One worm drives both tool spindles of a hand mixer, 21 motor turns to one. Datum: the point on the motor axis level with the spindles; positive toward the motor.

Two 42-tooth wheels mesh with it from opposite sides, their axes 19.5 mm from the motor axis: module 0.7, 20 degrees, pitch radius 14.87, tip radius 15.57, teeth 1.21 thick at the pitch circle, 0.15 backlash wanted. The wheels are plastic, their teeth shaped for a right-hand thread.

The motor shaft has a 5 mm step from -8 to a 6 mm shoulder at +17, with a cross hole for a 1.5 x 8 spring pin at +13. The shaft has no bearing beyond the worm.

It turns at 24,000 rpm in grease. Dough loads each wheel with 0.6 Nm: 81 N of thrust in all and about 0.08 Nm of torque. 300,000 a year.

With 42 teeth and 21:1 the worm has two starts, and its pitch diameter is what the centres leave: 39 - 2 x 14.87 = 9.26 mm. The lead angle is 8.7 degrees.

Fast sliding against plastic calls for a hard, smooth thread, so it is C45 steel, turned, hardened and ground. Steel has strength to spare here. I cut the thread down to 0.86 mm at the pitch line, which makes room for the wheels' thick teeth.

The wheels touch the thread only within about 6.5 mm of the centre. It runs from -8 to +9. Behind it a neck of 7.3 mm, just under the 7.5 mm root, lets the thread tool run out.

The neck also takes the pin, away from the teeth. The 5.02 mm bore slides onto the shaft up to its shoulder and leaves 1.1 mm of wall. A worm cut into the shaft itself would save the pin but would leave the hardened thread to the motor's maker.

The part in CadQuery (millimetres):

```python
"""Worm. Along z, the wheels' plane at z = 0."""

import math
import cadquery as cq

MODULE = 0.7
STARTS = 2
WORM_D = 9.26
TOOTH_GAIN = 0.25
HELIX = math.degrees(math.asin(STARTS * MODULE / WORM_D))
LEAD = STARTS * math.pi * MODULE / math.cos(math.radians(HELIX))
WORM_ROOT = WORM_D - 2.5 * MODULE
WORM_TIP = WORM_D + 2 * MODULE
WORM_FLOOR = LEAD / STARTS / 2 + TOOTH_GAIN - 2.5 * MODULE * math.tan(math.radians(20))
WORM_FROM, WORM_TO, WORM_NECK, WORM_NECK_D = -8, 9, 8, 7.3
WORM_BORE, PIN_X, PIN_D, PIN_L = 5.02, 13, 1.5, 8  # the worm slides on the shaft's step, up to its shoulder; a spring pin to ISO 8752 takes torque and thrust

root, depth = WORM_ROOT / 2, WORM_TIP / 2 + 0.1 - WORM_ROOT / 2
gap = [(root + r, s * (WORM_FLOOR / 2 + r * math.tan(math.radians(20)))) for r, s in ((0, 1), (0, -1), (depth, -1), (depth, 1))]
turn = cq.Workplane("XZ").polyline(gap).close().sweep(cq.Wire.makeHelix(LEAD, LEAD, WORM_D / 2), isFrenet=True)

worm = cq.Workplane("XY", origin=(0, 0, WORM_FROM)).circle(WORM_TIP / 2).extrude(WORM_TO - WORM_FROM)
for k in range(-3, 3):
    for start in (0, 180):
        worm = worm.cut(turn.rotate((0, 0, 0), (0, 0, 1), start).translate((0, 0, k * LEAD)))

neck = cq.Workplane("XY", origin=(0, 0, WORM_TO)).circle(WORM_NECK_D / 2).extrude(WORM_NECK)
bore = cq.Workplane("XY").circle(WORM_BORE / 2).extrude(20, both=True)
pin = cq.Workplane("YZ", origin=(0, 0, PIN_X)).circle(PIN_D / 2).extrude(PIN_L / 2, both=True)

result = worm.union(neck).cut(bore).cut(pin)
```
